A guide robot's drive wheels are pressed to the floor by two coil springs, and each needs a fixed post to push against, 40 a year in all. The post stands on the chassis plate over a 6.6 mm hole. Heights are from that plate's top. A swinging steel tab, 4.76 mm thick with an 18 mm hole, surrounds the post with its underside at 21.7 mm in mid travel, and moves up to 15.7 mm up and down. The spring sits on the tab: 32 mm outside, 27.6 mm inside and 38 mm long as fitted, pushing up with 45 N. A rubber ring, 26 mm across and 6 mm thick, must stop the tab at the top of its travel; another lies on the plate round the post. If the robot's whole weight comes onto its drive wheels, each post takes up to 160 N upward.

Everything here is round and on one axis, so I turn it from free-cutting steel bar. The heights follow from the tab. Its top is at 26.5 mm; 15.7 mm of travel and 6 mm of rubber put the stop's shoulder at 48.2 mm, and the 38 mm spring puts its seat at 64.5 mm.

That gives three diameters. The 12 mm stem leaves 3 mm all round in the tab's hole. The 26 mm barrel above it backs the rubber ring over its full width, and also guides the spring from inside with 0.8 mm to spare all round. The 34 mm head covers the spring's 32 mm coil. An M6 thread, 16 mm deep in the foot, takes a screw from under the plate, so nothing sticks out beside the stem. Even there the section is 85 mm², and 160 N gives only 2 MPa.

The model, in build123d:

```python
"""Stop post."""

import math
from build123d import *

SLAB = 6.35
PLATE = 4.76
LEAD_IN = 0.5
CHASSIS_Z = 70
CHASSIS_TOP = CHASSIS_Z + SLAB
PIVOT_Y = -140
SWING = 4
POST_Y = 72
POST_STEM_D = 12
POST_HEAD_D = 34
POST_HEAD_T = 3
POST_TAP = 16
POST_DRILL = 19
BUFFER_D, BUFFER_T = 26, 6
BUFFER_GAP = round((POST_Y + BUFFER_D / 2 - PIVOT_Y) * math.tan(math.radians(SWING)), 1)
PERCH_Z = CHASSIS_TOP + BUFFER_T + BUFFER_GAP
SPRING_L = 38
POST_STEM_L = 2 * (BUFFER_T + BUFFER_GAP) + PLATE
POST_SEAT = PERCH_Z + PLATE + SPRING_L - CHASSIS_TOP
ON = (Align.CENTER, Align.CENTER, Align.MIN)


def rounds(d, z0, z1, points=((0, 0),), plane=Plane.XY, mode=Mode.ADD):
    """Round bosses on the part at hand, from z0 to z1 along the plane's normal."""
    with Locations(*[plane.location * Pos(x, y, min(z0, z1)) for x, y in points]):
        Cylinder(d / 2, abs(z1 - z0), align=ON, mode=mode)


def bores(d, z0, z1, points=((0, 0),), plane=Plane.XY):
    rounds(d, z0, z1, points, plane, Mode.SUBTRACT)


def half_section(*points):
    """The half section of a turned piece, from (diameter, z) points."""
    with BuildSketch(Plane.XZ) as sketch:
        with BuildLine():
            Polyline(*[(d / 2, z) for d, z in points], close=True)
        make_face()
    return sketch.sketch


c, top = LEAD_IN, POST_SEAT + POST_HEAD_T
with BuildPart() as part:
    revolve(half_section((0, 0), (POST_STEM_D - 2 * c, 0), (POST_STEM_D, c), (POST_STEM_D, POST_STEM_L), (BUFFER_D - 2 * c, POST_STEM_L),
                         (BUFFER_D, POST_STEM_L + c), (BUFFER_D, POST_SEAT), (POST_HEAD_D, POST_SEAT), (POST_HEAD_D, top), (0, top)), Axis.Z)
    bores(6, 0, POST_TAP)
    bores(5, 0, POST_DRILL)

result = part.part
```
